When a server's drive latch is released, its lever must swing out far enough for a finger to get behind it. This spring does that. It sits on the lever's 2.5 mm pivot pin; take the pin's axis as the origin, x rearwards and z along the pin.

Axial room is z 3.2 to 5.7, between the lever's hub and a fixed seat. With the lever shut, its inner face is the plane x = -6.0 and the fixed wall the plane x = 4.2. Both can be reached on the side where y is negative, the lever's face down to y -8, the wall only down to y -5.1, where a window in it begins.

The lever opens 40 degrees. We want at least 3 N·mm over the first 15 degrees, and some push left at 40 so that the lever doesn't rattle. Indoor air, no maintenance, 36,000 a year.

Only 2.5 mm is free along the pin, so a torsion spring of fine wire suits. Stainless 301 wire of 0.4 mm needs no coating.

The coil's mean diameter is 3.2, which leaves 2.8 inside for the 2.5 pin. With 4.3 turns at 0.45 pitch it is 2.35 mm high. One straight leg, 8.8 long, lies on the lever; the other, 5.5 long, on the fixed wall.

The rate is E d⁴ / (10.8 D n) = 190,000 x 0.0256 / (10.8 x 3.2 x 4.8) = 29 N·mm a turn, the legs counted as half a turn. The spring is wound 60 degrees more open than its fitted shape. That gives 4.9 N·mm shut, 3.7 at 15 degrees and 1.6 at 40.

Bending stress when shut is 32 x 4.9 / (π x 0.4³) = 780 MPa, about 860 with the coil's curvature, which hard-drawn spring wire carries.

CAD program (FreeCAD, mm):

```python
"""Lever spring, in its shape with the lever shut.

The coil's axis is the pin's, but the wire's middle starts at z = 0. To bring it
to the brief's datum, turn it +150 degrees about z and raise it by 3.45.
"""

import math

import FreeCAD as App
import Part
from FreeCAD import Vector

WIRE = 0.4
COIL_R = 1.6
COIL_PITCH = 0.45
COIL_ANGLE = 1562
COIL_LEGS = (8.8, 5.5)
JOINT_TOLERANCE = 1e-4
Y = Vector(0, 1, 0)
Z = Vector(0, 0, 1)


def joint_trim(point, direction):
    # Wide enough for the wire, but clear of the next turn
    return Part.makeCylinder(COIL_PITCH / 2, WIRE / 4, point, direction)


coil_height = COIL_PITCH * COIL_ANGLE / 360
end_angle = math.radians(-COIL_ANGLE)
start = Vector(COIL_R, 0, 0)
end = Vector(COIL_R * math.cos(end_angle), COIL_R * math.sin(end_angle), coil_height)
end_dir = Vector(math.sin(end_angle), -math.cos(end_angle), 0)

# The coil climbs, the legs are level
rise = math.atan2(COIL_PITCH, 2 * math.pi * COIL_R)
coil_start_dir = Y * -math.cos(rise) + Z * math.sin(rise)

helix = Part.makeHelix(COIL_PITCH, coil_height, COIL_R, 0, True)
profile = Part.Wire(Part.Circle(start, coil_start_dir, WIRE / 2).toShape())
coil = helix.makePipeShell([profile], True, True)

first_leg = Part.makeCylinder(WIRE / 2, COIL_LEGS[0], start + Y * COIL_LEGS[0], Y * -1)
second_leg = Part.makeCylinder(WIRE / 2, COIL_LEGS[1], end, end_dir)
# Keep the seam away from the corners of the joint
second_leg = second_leg.rotated(end, end_dir, 90)

# Where a leg and the coil overlap, they meet on the plane halfway between their ends
start_normal = Y * -math.cos(rise / 2) + Z * math.sin(rise / 2)
end_normal = end_dir * math.cos(rise / 2) + Z * math.sin(rise / 2)
first_leg = first_leg.cut(joint_trim(start, start_normal))
coil = coil.cut(joint_trim(start, start_normal * -1))
coil = coil.cut(joint_trim(end, end_normal))
second_leg = second_leg.cut(joint_trim(end, end_normal * -1))

result = coil.fuse([first_leg, second_leg], JOINT_TOLERANCE).removeSplitter()
Part.show(result)
```
